A spraying drone lifts on two-bladed folding rotors. This is the blade for the rotors that turn clockwise, seen from above.

- Each blade swings on a 10 mm post, 42 mm from the rotor's axis, between nylon washers 22 mm across and 10 mm apart.
- The hub's web ends 13.3 mm from the post's axis. The blade must swing a little past 90 degrees each way.
- The next rotor's axis is 825 mm away, with equal blades.
- Two blades hover with 65 N at about 2,600 rpm on 2.65 N m, and give 140 N near 3,800 rpm. Top speed is 3,900 rpm.
- Wet with spray and fertiliser; stiffness must not change with moisture.
- 1,800 a year, all alike, so that any two can be paired by weight.

Twist, repeatability and quantity call for injection moulding. PPS-GF40 is stiff and takes up almost no water, so spray does not soften the blade.

The tip reaches 381 mm from the rotor's axis, which leaves 63 mm to the next rotor. The chord is widest, 65 mm (62 mm seen from above), near radius 125 mm. Pitch falls from 19 degrees to 7.5 at the tip. The section is thickest at a fifth of its chord, which keeps its mass near its lift.

The eye is 26 mm across and 10 mm thick, and stands 0.3 mm proud of the shank's middle on each face. Solid, it would mould with voids, so narrow grooves split it into walls of about 3 mm. I estimate a pull of 2.2 kN at full speed; over the eye's 136 mm² that is 16 MPa. The gate sits on a flat sunk 0.8 mm into the rim, so its stub cannot rub on the hub.

CAD program (CadQuery, mm):

```python
"""Blade CW. The origin is on the post's axis, at half the eye's thickness; x runs out to the tip, and z up. The rows' radii are from the rotor's axis."""

import cadquery as cq
from math import cos, pi, radians, sqrt, tan

PIVOT_R = 42
PROP_D = 762
ROOT_D = 26
ROOT_T = 10
PIVOT_D = 10.2
BLADE_ROWS = [(PIVOT_R, 12.6, -12.6, 9.4, 0, 0, 1), (53, 12.6, -12.6, 9.4, 0, 0, 1), (60, 12.8, -13, 9, 2.5, 0, 0.9), (67, 14.3, -16, 8.2, 7.5, 0.2, 0.6),
              (76, 17, -23, 6.9, 14, 0.8, 0.25), (88, 21, -32, 5.4, 18, 1.7, 0.04), (104, 24, -36, 4.6, 19, 2.5, 0), (125, 25, -37, 4.5, 18.5, 3, 0),
              (155, 25, -36, 4.5, 16.5, 3.1, 0), (200, 24, -33, 4.4, 14, 3, 0), (250, 22, -29, 4.3, 11.8, 2.7, 0), (300, 19, -24, 3.7, 10, 2.2, 0),
              (340, 16, -19, 2.8, 8.6, 1.7, 0), (364, 13, -15, 2.2, 8, 1.1, 0), (375, 9, -12, 1.9, 7.5, 0.7, 0), (PROP_D / 2, 2, -9, 1.6, 7.5, 0.2, 0)]
EDGE_LAND, CONING, ROOT_DRAFT = 0.8, 1.4, 0.1
GATE_SINK = 0.8  # a flat on the eye's rim keeps the gate's vestige inside the circle that swings past the hub
EYE_GROOVE_R, EYE_WEB, CORE_W, SHANK_SKIN = 9.2, 3, 1.6, 3  # narrow grooves keep the deep root free of voids
SHANK_GROOVES = [(-9, 8.5, 29), (-4.5, 11.5, 37), (0, 12.5, 44), (4.5, 11.5, 52), (9, 8.5, 56), (13.5, 31, 56)]  # y, start and end, from the pivot


def blade_rise(radius):
    return (sqrt(max(radius - BLADE_ROWS[1][0], 0) ** 2 + 30 ** 2) - 30) * tan(radians(CONING))


def blade_point(row, t, side):
    """On the upper (1) or lower (-1) side of a row, at t of its chord. The section is thickest at a fifth, which keeps its mass near its lift."""
    radius, lead, trail, thick, pitch, camber, oval = row
    wing = sqrt(t) * (1 - t) ** 2 / 0.286 * (thick - EDGE_LAND / 5)
    shank = (1 - abs(2 * t - 1) ** 3) ** 0.4 * (thick - EDGE_LAND / 2)
    swell, y = wing + (shank - wing) * oval, lead + (trail - lead) * t
    return cq.Vector(radius - PIVOT_R, y,
                     blade_rise(radius) + y * tan(radians(pitch)) + camber * (4 * t * (1 - t) - 2 / 3) + side * (swell + t * EDGE_LAND) / 2)


def aerofoil(row):
    """A section with a round nose, a hollow underside and a land at its trailing edge."""
    steps = [(1 - cos(pi * k / 10)) / 2 for k in range(11)]
    points = [*(blade_point(row, t, 1) for t in steps[::-1]), *(blade_point(row, t, -1) for t in steps[1:])]
    return cq.Wire.assembleEdges([cq.Edge.makeSpline(points, parameters=list(range(len(points)))), cq.Edge.makeLine(points[-1], points[0])])


def under_skin(row):
    """What lies below a section's upper skin."""
    top = [blade_point(row, t, 1) - cq.Vector(0, 0, SHANK_SKIN) for t in (0.03, 0.1, 0.2, 0.35, 0.5, 0.65, 0.8, 0.95)]
    low = [cq.Vector(p.x, p.y, -3 * ROOT_T) for p in (top[-1], top[0])]
    corners = [top[-1], *low, top[0]]
    return cq.Wire.assembleEdges([cq.Edge.makeSpline(top, parameters=list(range(len(top)))),
                                  *(cq.Edge.makeLine(p, q) for p, q in zip(corners, corners[1:]))])


def blade_stations():
    """The rows at close steps, on curves that never overshoot them."""
    rates = [[(v - u) / (b[0] - a[0]) for u, v in zip(a, b)] for a, b in zip(BLADE_ROWS, BLADE_ROWS[1:])]
    slopes = [rates[0], *([2 * p * q / (p + q) if p * q > 0 else 0 for p, q in zip(a, b)] for a, b in zip(rates, rates[1:])), rates[-1]]
    rows = []
    for a, b, m, n in zip(BLADE_ROWS, BLADE_ROWS[1:], slopes, slopes[1:]):
        h = b[0] - a[0]
        count = round(h / min(a[0] / 12, 12) + 0.4)
        for t in (k / count for k in range(count)):
            rows.append([(1 + 2 * t) * (1 - t) ** 2 * u + t * (1 - t) ** 2 * h * p + t * t * (3 - 2 * t) * v + t * t * (t - 1) * h * q
                         for u, v, p, q in zip(a, b, m, n)])
    return [*rows, BLADE_ROWS[-1]]


def eye_section(z, draft):
    """The eye's outline at a height, with the gate's flat."""
    return (
        cq.Sketch()
        .circle(ROOT_D / 2 - draft)
        .push([(GATE_SINK + draft - ROOT_D, 0)])
        .rect(ROOT_D, ROOT_D, mode="s")
        .reset()
        .clean()
        .moved(cq.Location(cq.Vector(0, 0, z)))
    )


def blade_body():
    """The eye stands a little proud of the shank, which tapers into the aerofoil without a step."""
    body = (
        cq.Workplane("XY")
        .placeSketch(*(eye_section(z, draft) for z, draft in ((-ROOT_T / 2, ROOT_DRAFT), (0, 0), (ROOT_T / 2, ROOT_DRAFT))))
        .loft(ruled=True)
        .union(cq.Workplane(obj=cq.Solid.makeLoft([aerofoil(row) for row in blade_stations()])))
        .cut(cq.Workplane("XY").cylinder(ROOT_T, PIVOT_D / 2))
    )
    for side in (-1, 1):  # under the washers
        groove = (
            cq.Workplane("XZ")
            .polyline([(EYE_GROOVE_R + s * (CORE_W / 2 - draft), side * z)
                       for s, draft, z in ((-1, 0, ROOT_T / 2), (1, 0, ROOT_T / 2), (1, ROOT_DRAFT, EYE_WEB / 2), (-1, ROOT_DRAFT, EYE_WEB / 2))])
            .close()
            .revolve(360, (0, 0, 0), (0, 1, 0))
        )
        body = body.cut(groove)
    return body


def shank_cores():
    """Grooves in the shank's underside. They run lengthwise, and leave it over three quarters of its section."""
    cores = cq.Workplane("XY", origin=(0, 0, -ROOT_T))
    for y, start, end in SHANK_GROOVES:
        cores = cores.moveTo((start + end) / 2, y).slot2D(end - start + CORE_W + 0.3, CORE_W + 0.3)
    skin = cq.Solid.makeLoft([under_skin(row) for row in blade_stations() if row[0] < 112])
    return cores.extrude(2 * ROOT_T, taper=0.8).intersect(cq.Workplane(obj=skin))


def make_blade_ccw():
    """The two blades of a rotor are paired by weight and moment, within 0.2%."""
    return blade_body().cut(shank_cores())


result = make_blade_ccw().mirror("XZ")
```
